Design the undriven end of a toothed roller that turns at 1,450 rpm in either direction. One per machine, 150 a year.

Distances are from the inner face of the bearing plate, outward positive.
- Tube: steel, 159 outside, ending at -30. Its bore is ground to 146.6 for 20 mm. Once you are welded in, the tube's outside is ground over its full length, true to your bearing seat, so nothing may stand proud of 159.
- Plate: 15 thick, with a slot 62 wide for the shaft.
- Bearing: flange unit on the plate's outer face, bore 50, inner ring from 15 to 74, its balls at 33.
- A drive chain crosses in front of the shaft's end, starting at 78.5.

Load on the bearing is at most 1.5 kN, across the shaft. No torque passes here.

The journal has to carry a long tube truly; strength is no issue. I turn it in one piece from S355, which welds to the tube.

A plug of 146.56, 20 long, fits the ground bore with 0.04 of play, so the tube is centred before welding. A flange of 150, 10 thick, stops against the tube's end. It leaves a ledge 4.5 wide there for the weld, inside the 159.

From -20 to 15 the shaft is 58, which passes the 62 slot with 2 on each side. Its shoulder ends level with the plate's outer face and sets the inner ring's place. The seat is 50.02, a light press fit, and ends at 74 with the ring, 4.5 short of the chain.

At the flange the 58 section bends under 1,500 N × 53 mm: about 4 MPa. The bearing's bore sets the size.

The model, in build123d:

```python
"""Tip journal."""

from math import radians, sin, tan
from build123d import *

KEYS = {28: (8, 7, 4), 30: (8, 7, 4), 38: (10, 8, 5), 40: (12, 8, 5), 44: (12, 8, 5)}  # DIN 6885: width, height, depth in the shaft
UCFL = {30: (148, 80, 117, 12, 13, 31, 40), 40: (175, 100, 144, 12, 14, 36, 51), 50: (216, 133, 184, 16, 20, 44, 59)}
K6 = 0.02
ROOT_X = -800
TIP_X = -3200
END_T = 15
ARM_L = ROOT_X - TIP_X
CORE_D, CORE_WALL, CORE_L, PLUG_L = 159, 6.5, 2340, 20
CORE_SEAT = CORE_D - 2 * CORE_WALL + 0.6  # ground in each end of the tube
X = Vector(1, 0, 0)


def corner_arc(before, corner, after, r):
    """Start, middle and end of the arc that rounds a corner."""
    a, b = (before - corner).normalized(), (after - corner).normalized()
    half = radians(a.get_angle(b)) / 2
    return corner + a * (r / tan(half)), corner + (a + b).normalized() * (r / sin(half) - r), corner + b * (r / tan(half))


def outline(corners):
    """A sketch through corners (u, v) or (u, v, radius)."""
    points = [Vector(*c[:2]) for c in corners]
    runs = [corner_arc(points[k - 1], points[k], points[(k + 1) % len(points)], c[2]) if any(c[2:]) else (points[k],) for k, c in enumerate(corners)]
    edges = []
    for run, following in zip(runs, runs[1:] + runs[:1]):
        if len(run) == 3:
            edges.append(Edge.make_three_point_arc(*run))
        edges.append(Edge.make_line(run[-1], following[0]))
    return Face(Wire(edges))


def turned(profile, mode=Mode.ADD):
    """Revolves corners (radius, z) about z."""
    revolve(Plane.XZ * outline(profile), Axis.Z, mode=mode)


def stepped(start, steps, bore=0, lead=1):
    """Profile of a shaft or hub from steps (diameter, end), with a lead-in on every outer edge."""
    profile, z = [], start
    for k, (d, end) in enumerate(steps):
        rises, falls = k == 0 or d > steps[k - 1][0], k == len(steps) - 1 or d > steps[k + 1][0]
        profile += [(d / 2 - lead, z), (d / 2, z + lead)] if rises else [(d / 2, z)]
        profile += [(d / 2, end - lead), (d / 2 - lead, end)] if falls else [(d / 2, end)]
        z = end
    r = bore / 2
    return profile + ([(r + lead, z), (r, z - lead), (r, start + lead), (r + lead, start)] if bore else [(0, z), (0, start)])


def key_slot(d, z, length, mode=Mode.SUBTRACT):
    """Seat of a parallel key on the +x side of a shaft along z; added, it is the key itself."""
    w, h, depth = KEYS[d]
    extrude(Plane.YZ.offset(d / 2 - depth) * Pos(0, z) * slot_face(length, w), amount=h, dir=X, mode=mode)


def slot_face(length, width):
    with BuildSketch() as slot:
        SlotOverall(length, width, rotation=90)
    return slot.face()


def journal(plug_d, steps):
    """Plug and flange for a roller's tube; z = 0 is the inner face of the bearing plate."""
    end = (CORE_L - ARM_L) / 2
    return stepped(end - PLUG_L, [(plug_d, end), (round(plug_d) + 3, end + 10), *steps])


TIP_JOURNAL = journal(CORE_SEAT - 0.04, [(58, END_T), (50 + K6, END_T + UCFL[50][6])])
profile = TIP_JOURNAL
keys = ()

with BuildPart() as p:
    turned(profile)
    for key in keys:
        key_slot(*key)

result = p.part
```
